A three-jaw gripper has an open chamber in the middle of its aluminium front, and chips must stay out of it. Design the cover. Depths count from the body's front face.

- Seat: 54 mm across, 0.6 deep.
- Between the jaws are three curved niches, from radius 21 to 27, 9 deep, with end centres 26° apart. In each, a lens-shaped pocket of radius 10 reaches out to radius 27.9, from depth 6.5 to 9.
- Jaw faces stand 1 in front of the body, and fingers sweep across at that height. The jaws also slide behind the cover, at depth 1.0.
- A moving wedge, 51 across, lies at depth 18 with the jaws closed and comes forward to depth 1.0 as each jaw opens by 13.
- The cover carries a label in a recess 46 across, with a flat 21.5 from the centre toward each jaw.
- It must come off for service without damage, and work from 5 to 90 °C.
- 600 a year.

Acetal suits a cover that snaps in and out, and one small mould makes it complete. The disc is 1.2 thick: its face lies 0.4 below the passing fingers and its back 0.4 clear of the jaws.

Acetal grows more than the aluminium seat. From 20 to 90 °C the difference is 53.5 x 70 x 0.00009 = 0.34 mm, so the disc is 53.5 across in its 54 seat and cannot buckle.

Three tongues, 0.9 thick and 11.5 wide at the root, reach into the niches outside the wedge's path. Their barbs stand 0.7 beyond the niche wall, centre the cover and stop it turning. Treated as flat, a tongue bends 0.7 over 6.6 mm: 1.5 x 0.9 x 0.7 / 6.6² is 2.2% strain. But the tongue is curved, and if it keeps its curve its side edges lie 0.9 from the bending axis and reach 3 x 0.9 x 0.7 / 6.6² = 4.3%. Acetal bears that briefly, the few times that the cover comes off. The barbs' 45° backs pull the cover home and release it when prised. Fit and remove it with the air off and each jaw at most 5 mm open: the wedge is then at depth 11.5, clear of the tongues' tips at 8.9. With the jaws fully open it leaves a tongue only 0.4 mm to bend, and prising would damage the cover. The label lies in a recess 0.15 deep.

The model, in CadQuery:

```python
"""Centre cover: z counts to the rear from its outer face, which lies 0.6 in front of the body's front face."""

import math
import cadquery as cq

FLAT_ANGLES = (30, 150, 270)
JAW_PROUD = 1
CAP_SEAT_D = 54
CAP_SEAT_DEPTH = 0.6
NICHE_DEPTH = 9
SNAP_D, SNAP_W, SNAP_DEPTH = 20, 2.5, 0.9  # a pocket in each holds the cover and keeps it from turning
SNAP_R, SNAP_Z = CAP_SEAT_D / 2 + SNAP_DEPTH - SNAP_D / 2, NICHE_DEPTH - SNAP_W
CAP_Z = 0.4  # its face lies so far below the finger faces that fingers pass over it
CAP_PLAY = 0.4  # room for the disc to grow in its seat up to 90 C; the barbs centre it
CAP_D, CAP_CHAMFER, CAP_CHAMFER_H = CAP_SEAT_D - CAP_PLAY, 0.9, JAW_PROUD - CAP_Z
LABEL_D, LABEL_FLAT_R, LABEL_DEPTH = 46, 21.5, 0.15  # the label's seat, with a flat toward each jaw
CAP_T, CAP_H = CAP_CHAMFER_H + CAP_SEAT_DEPTH, CAP_CHAMFER_H + NICHE_DEPTH - 0.1
TONGUE_W, TONGUE_T, TONGUE_ROOT, TONGUE_LEAD, TONGUE_TAPER = 11.5, 0.9, 0.4, 0.1, 0.5
BARB, BARB_LAND, BARB_LEAD = 0.7, 0.3, 1.1  # its 45 degree back draws the cover home and lets go when prised
BARB_Z = CAP_CHAMFER_H + SNAP_Z + BARB
DRAFT = 0.6
LEAN = math.tan(math.radians(DRAFT))


def turned(body, angle):
    return body.rotate((0, 0, 0), (0, 0, 1), angle)


def spun(outline):
    """A body of revolution about z from its (r, z) outline."""
    return cq.Workplane("XZ").polyline(outline).close().revolve(360, (0, 0), (0, 1))


def cap_outside():
    """The centre cover before it is hollowed: a drum with three lens-shaped barbs."""
    r, crest = CAP_D / 2, CAP_SEAT_D / 2 + BARB - SNAP_R
    face_r, land_z = r - (BARB_Z - CAP_CHAMFER_H) * LEAN, BARB_Z + BARB_LAND
    outside = spun([(0, 0), (face_r - CAP_CHAMFER, 0), (face_r, CAP_CHAMFER_H), (r, BARB_Z), (r, land_z), (r - TONGUE_LEAD, CAP_H), (0, CAP_H)])
    barb = spun([(0, BARB_Z - BARB_LEAD), (crest - BARB_LEAD, BARB_Z - BARB_LEAD), (crest, BARB_Z), (crest, land_z), (crest - BARB_LEAD, CAP_H), (0, CAP_H)])
    barb = turned(barb, 180).translate((SNAP_R, 0, 0))
    for angle in FLAT_ANGLES:
        outside = outside.union(turned(barb, angle))
    flats = cq.Workplane("XY").polygon(3, 2 * LABEL_FLAT_R / math.cos(math.pi / 3)).extrude(LABEL_DEPTH)
    label = cq.Workplane("XY").circle(LABEL_D / 2).extrude(LABEL_DEPTH).intersect(turned(flats, FLAT_ANGLES[0]))
    return outside.cut(label)


def tongue_lanes(reach):
    """A slab as thick as the centre cover's disc, with three tapered ridges as wide as its tongues."""
    root, tip = TONGUE_W / 2, TONGUE_W / 2 - TONGUE_TAPER
    lanes = cq.Workplane("XY").box(2 * reach, 2 * reach, CAP_T, centered=(True, True, False))
    ridge = (
        cq.Workplane("YZ", origin=(TONGUE_W, 0, 0))
        .polyline([(-root, CAP_T), (root, CAP_T), (tip, CAP_H), (-tip, CAP_H)])
        .close()
        .extrude(reach - TONGUE_W)
    )
    for angle in FLAT_ANGLES:
        lanes = lanes.union(turned(ridge, angle))
    return lanes


inner = CAP_D / 2 - TONGUE_T
hollow = (
    spun([(0, CAP_T), (inner - (CAP_H - CAP_T) * LEAN, CAP_T), (inner, CAP_H), (0, CAP_H)])
    .faces("<Z")
    .edges()
    .fillet(TONGUE_ROOT)
)
cap = cap_outside().cut(hollow)

# Of the skirt three tongues are left, between the jaws
cap = cap.intersect(tongue_lanes(CAP_D))

result = cap
```
